Two upright side plates carry a steering motor and reducer between them. Their feet are screwed to a base. Their rear edges are held by another plate, which is screwed to the base too and has the reducer bolted to it; this part keeps their upper front corners at the right distance.

- The plates' inner faces are 62 mm apart.
- Each plate is 7.94 mm thick and has one 5.5 mm hole, in line with the other. M5 screws 16 mm long go in from outside.
- The holes' line crosses 38 mm above the reducer's axis. The reducer is round there, 60 mm across, and must not be touched.
- The steering reaction of 30 N m tries to rack the plates sideways.
- The side plates come off for service.
- Twenty are needed a year.

A round bar between the plates, with a thread in each end, needs no further pieces and comes out with two screws. The reducer's surface lies 38 − 30 = 8 mm below the bar's centre. A 12 mm bar leaves 2 mm of air there, and 3.5 mm of metal round an M5 thread.

The length is 62 mm. Both ends are faced square, so that the screws pull the side plates up parallel. Against racking the bar adds little, as a 12 mm face on a single M5 screw makes a weak corner: the rear plate, screwed to the base and to both side plates, takes the 30 N m. A 16 mm screw passes 8 mm of plate and reaches 8 mm into the bar, so the thread is 11 mm deep, with the drill going a little further.

6061-T6 bar is light and strong enough for two M5 screws. The outside stays as the bar comes.

The model, in build123d:

```python
"""Tie bar, stood on end: z runs along it, from one side plate's inner face to the other's."""

from build123d import *

PITCH = {3: 0.5, 4: 0.7, 5: 0.8, 6: 1, 8: 1.25, 10: 1.5}
TAP_DEPTH = 11  # of the blind M5 threads
CRADLE_W = 62
TIE_D = 12
DOWN = Rot(180, 0, 0)
ON, UNDER = (Align.CENTER, Align.CENTER, Align.MIN), (Align.CENTER, Align.CENTER, Align.MAX)


def bore(d, depth):
    """A flat-bottomed hole down from each current location."""
    Cylinder(d / 2, depth, align=UNDER, mode=Mode.SUBTRACT)


def tapped(d, depth):
    """A blind thread, drilled three pitches deeper."""
    bore(d, depth)
    bore(d - PITCH[d], depth + 3 * PITCH[d])


with BuildPart() as bar:
    Cylinder(TIE_D / 2, CRADLE_W, align=ON)
    with Locations(DOWN, Pos(0, 0, CRADLE_W)):
        tapped(5, TAP_DEPTH)

result = bar.part
```
